- Needed: 10,000 a year, one in each servo motor, to hold the front bearing's outer ring in its seat.
- Datum: the machined face around the bearing, seen from the rear.
- Bearing: outside 72, with a 1 mm edge radius. Its ring stands 0.2 to 0.4 above the face, by tolerance. Inside a diameter of 58 lies the seal, which must not be touched.
- Threads: four M4 on an 84 circle, at 45° to the axes.
- Windings begin 8.3 above the face; the screw heads are 2.2 high.
- A shaft collar of 37 passes through.
- Load: the shaft pushes the bearing rearward with up to 392 N. The ring must neither lift nor creep, at any tolerance and without shims.

The ring's height varies by 0.2, so a stiff plate would either miss it or strain the screws. The keeper is therefore a spring.

It is a flat ring, 94 outside and 74 inside, 2 thick. Four tongues 10 wide reach in to 32 from the axis, midway between the screws. They overlap the bearing's face by 3 and stay clear of its seal.

Between two screws the ring acts as a beam 59 long, clamped at both ends: 192 E I / L³ is about 1.3 kN/mm, or about 5 for all four. A lift of 0.2 to 0.4 gives roughly 1 to 2 kN, at least two and a half times the 392 N. I estimate the stress at up to 700 MPa, which calls for spring steel.

The part is flat, so it is blanked from hard strip in one die, without bending or hardening. With the screw heads it stands about 4.5 high, clear of the windings.

The part in build123d (millimetres):

```python
"""Bearing keeper. A spring: four tongues bear on the outer ring, midway between the screws. It is drawn flat, before these are tightened"""

import math
from build123d import *

CLEAR_M4 = 4.5
KEEPER_PCD = 84
KEEPER_W, KEEPER_BORE, KEEPER_T = 10, 64, 2
QUARTERS = (0, 90, 180, 270)


def polar(radius, angle):
    return radius * math.cos(math.radians(angle)), radius * math.sin(math.radians(angle))


KEEPER_HOLES = [polar(KEEPER_PCD / 2, 45 + q) for q in QUARTERS]

with BuildPart() as keeper:
    with BuildSketch() as plate:
        Circle((KEEPER_PCD + KEEPER_W) / 2)
        Circle((KEEPER_PCD - KEEPER_W) / 2, mode=Mode.SUBTRACT)
        with PolarLocations((KEEPER_PCD + KEEPER_BORE) / 4, 4):
            Rectangle((KEEPER_PCD - KEEPER_BORE) / 2, KEEPER_W)
        fillet([v for v in plate.vertices() if abs(v.Y) > 1], 1.5)
        with Locations(*KEEPER_HOLES):
            Circle(CLEAR_M4 / 2, mode=Mode.SUBTRACT)
    extrude(amount=KEEPER_T)

result = keeper.part
```
